At one rear corner of a glazed game case a post, 200 a year, stands on 16 mm wide sills and carries its share of a light roof 463 mm above them. From the corner's outer end and rear faces: two 8 mm dowels stand 14 mm up from the sill, 8 and 28 mm from the end face and 8 mm from the rear; a roof screw comes down 8 mm from both; a 5 mm side pane, centred 8 mm from the end face, ends 29 mm from the rear with 2 mm of felt on its edge. A 6 mm backdrop lies 5 to 11 mm in from the rear, ends 39.4 mm from the end face and must come out backwards, and rope eyes screw in from the ring side, 35 mm from the end face, 62 and 131 mm up.

The post must hold glass on one side and let a board out on the other, while hiding little of the ring. I make it an angle of beech with wings 16 mm thick, as wide as the sills: 46 mm along the back and 34 mm along the end.

The end wing has a groove 6.2 mm wide and 7 mm deep for the pane, with 4.9 mm of wood on each side. On the back wing the same groove is left open to the rear. A 4.9 mm tongue stands in front of the backdrop, and nothing stands behind it, so the board can swing out.

The dowel holes are 14.5 mm deep. The roof screw gets a 2.8 mm pilot and the eyes 1.7 mm ones, so the narrow wings do not split.

The model, in OpenSCAD:

```openscad
// Left rear post, as seen from the front of the game.
//
// x and y are measured from the middle of the ring, z from the top of its floor.
// The post's end face is at x = -362, its rear face at y = 266, and its foot, on the sills, at z = 17.

$fn = 96;
eps = 0.01;

HALF_LENGTH = 362;
HALF_DEPTH = 266;
FLOOR_Y = 250;
SILL_TOP = 17;
SILL_W = 16;
GROOVE_W = 6.2;
GROOVE_DEEP = 7;
GROOVE_IN = 8;  // its middle from the outside
POST_X = 316;  // where the two wings of a corner post end
POST_Y = 232;
CASE_TOP = 480;
ROPE_HEIGHTS = [79, 148];
EYE_X = 327;
EYE_THREAD = 8;
DOWEL_D = 8;
DOWEL_L = 25;
DOWEL_IN_SILL = 11;
POST_DOWELS = [334, 354];

SIDE_GROOVE_X = HALF_LENGTH - GROOVE_IN;
LONG_GROOVE_Y = HALF_DEPTH - GROOVE_IN;
PANE_X = POST_X + GROOVE_DEEP;  // the floors of the posts' grooves
PANE_Y = POST_Y + GROOVE_DEEP;
PILOT = 2.8;  // for wood screws of 4

// A drilled hole, with the drill's point beyond its depth.
module bore(d, depth) {
    rotate_extrude()
        polygon([[0, -eps], [d / 2, -eps], [d / 2, depth], [0, depth + 0.3 * d]]);
}

// The rectangle between these limits.
module rect(xs, ys) {
    translate([xs[0], ys[0]])
        square([xs[1] - xs[0], ys[1] - ys[0]]);
}

module post_holes() {
    for (x = POST_DOWELS)
        translate([x, LONG_GROOVE_Y, SILL_TOP])
            bore(DOWEL_D, DOWEL_L - DOWEL_IN_SILL + 0.5);
    translate([SIDE_GROOVE_X, LONG_GROOVE_Y, CASE_TOP])
        rotate([180, 0, 0])
            bore(PILOT, 27);
    for (z = ROPE_HEIGHTS)
        translate([EYE_X, FLOOR_Y, z])
            rotate([-90, 0, 0])
                bore(1.7, EYE_THREAD + 1);
}

module post_profile() {
    difference() {
        rect([POST_X, HALF_LENGTH], [POST_Y, HALF_DEPTH]);
        rect([POST_X - 1, HALF_LENGTH - SILL_W], [POST_Y - 1, FLOOR_Y]);
        // Across the wide wing. In a rear post it is open to the outside, so that the backdrop comes out.
        rect([POST_X - 1, PANE_X], [LONG_GROOVE_Y - GROOVE_W / 2, HALF_DEPTH + 1]);
        rect([SIDE_GROOVE_X - GROOVE_W / 2, SIDE_GROOVE_X + GROOVE_W / 2], [POST_Y - 1, PANE_Y]);
    }
}

// The left end is at negative x.
mirror([1, 0, 0])
    difference() {
        translate([0, 0, SILL_TOP])
            linear_extrude(CASE_TOP - SILL_TOP)
                post_profile();
        post_holes();
    }
```
